This M6 × 1 screw closes a cable terminal in an indoor circuit breaker: it turns on the spot with its tip on a copper plate, and a threaded steel cage climbs it and squeezes the cable against the plate's back. Taking the plate's front face as datum, the cage's thread lies from 0.55 to 4.6 mm forward when open and moves up to 10.5 mm further, while the screw is kept in by stops 18.85 mm forward, on two sides of a 6.5 mm access hole on its axis, with a pocket wall 4.9 mm from that axis. Installers tighten it to 3 N·m with a PZ2 or a flat screwdriver, it must never fall out, and with four in each breaker the yearly need is 800,000.

The screw stays where it is while the cage travels, so its thread must cover the cage's whole path: 4.6 + 10.5 = 15.1 mm from the tip. The shank is 16.2 mm long, with all but the last 1 mm under the head threaded. The 8.5 mm head overlaps the 6.5 mm hole by 1 mm all round, which makes the screw captive, and the overall length of 18.8 mm leaves 0.05 mm below the stops. The head's bevelled top is only 6.1 mm across, so it enters the hole until the bevel meets the stops' edges at 6.5 mm, 0.2 / 1.2 = 0.17 mm further on; the end play is thus about 0.2 mm. Cold heading forms the head and cross in 23MnB4 steel; the slot is cut, the thread rolled, and the screw hardened and nickel plated. At the 4.77 mm thread root, 3 N·m gives 16 × 3000 / (π × 4.77³) = 141 MPa of shear, on top of the clamping load. The flat tip is 4.8 mm across, so about 2.5 kN presses the copper at 2500 / 18.1 = 138 MPa. A cross 2 mm deep and a 1.25 mm slot take either screwdriver.

The part in build123d (millimetres):

```python
"""Terminal screw. z = 0 is under the head and z points forward; the tip, at z = -16.2, stands on the plate's front face."""

from build123d import *

SCREW_D = 6
SCREW_L = 16.2
HEAD_D = 8.5
HEAD_H = 2.6
CROSS_DEPTH = 2
SLOT_W = 1.25
SLOT_DEPTH = 1.4


def turned(centre, x, y, angle):
    return centre + Vector(x, y).rotate(Axis.Z, angle)


CUT = Mode.SUBTRACT


def poly(*points, r=0):
    with BuildSketch() as sketch:
        with BuildLine():
            Polyline(*points, close=True)
        make_face()
        if r:
            fillet(sketch.vertices(), r)
    return sketch.sketch


def rect(x0, x1, y0, y1, r=0):
    return poly((x0, y0), (x1, y0), (x1, y1), (x0, y1), r=r)


def prism(sketch, z0, z1, mode=Mode.ADD):
    extrude(sketch.moved(Pos(0, 0, z0)), z1 - z0, dir=(0, 0, 1), mode=mode)


def revolved(*profile, plane=Plane.XZ):
    with BuildPart() as p:
        revolve(plane * poly(*profile), Axis((0, 0, 0), plane.y_dir))
    return p.part


CROSS = [turned(Vector(), x, y, 90 * k) for k in range(4)  # cross recess with straight walls
         for x, y in ((2.6, -0.65), (2.6, 0.65), (1.3, 0.75), (1.8, 1.6), (1.6, 1.8), (0.75, 1.3))]
SCREW_HEAD = [(HEAD_D / 2, 0), (HEAD_D / 2, HEAD_H - 1), (HEAD_D / 2 - 1.2, HEAD_H),
              (1.45, HEAD_H), (1.45, 0.3), (1.1, -0.4), (0, -0.8)]  # the cone takes the point of a PZ2 bit

r = SCREW_D / 2
with BuildPart() as p:
    add(revolved((0, -SCREW_L), (r - 0.6, -SCREW_L), (r, 0.6 - SCREW_L), (r, 0), *SCREW_HEAD))
    prism(poly(*CROSS), HEAD_H - CROSS_DEPTH, HEAD_H, CUT)
    prism(rect(-HEAD_D, HEAD_D, -SLOT_W / 2, SLOT_W / 2), HEAD_H - SLOT_DEPTH, HEAD_H, CUT)

result = p.part
```
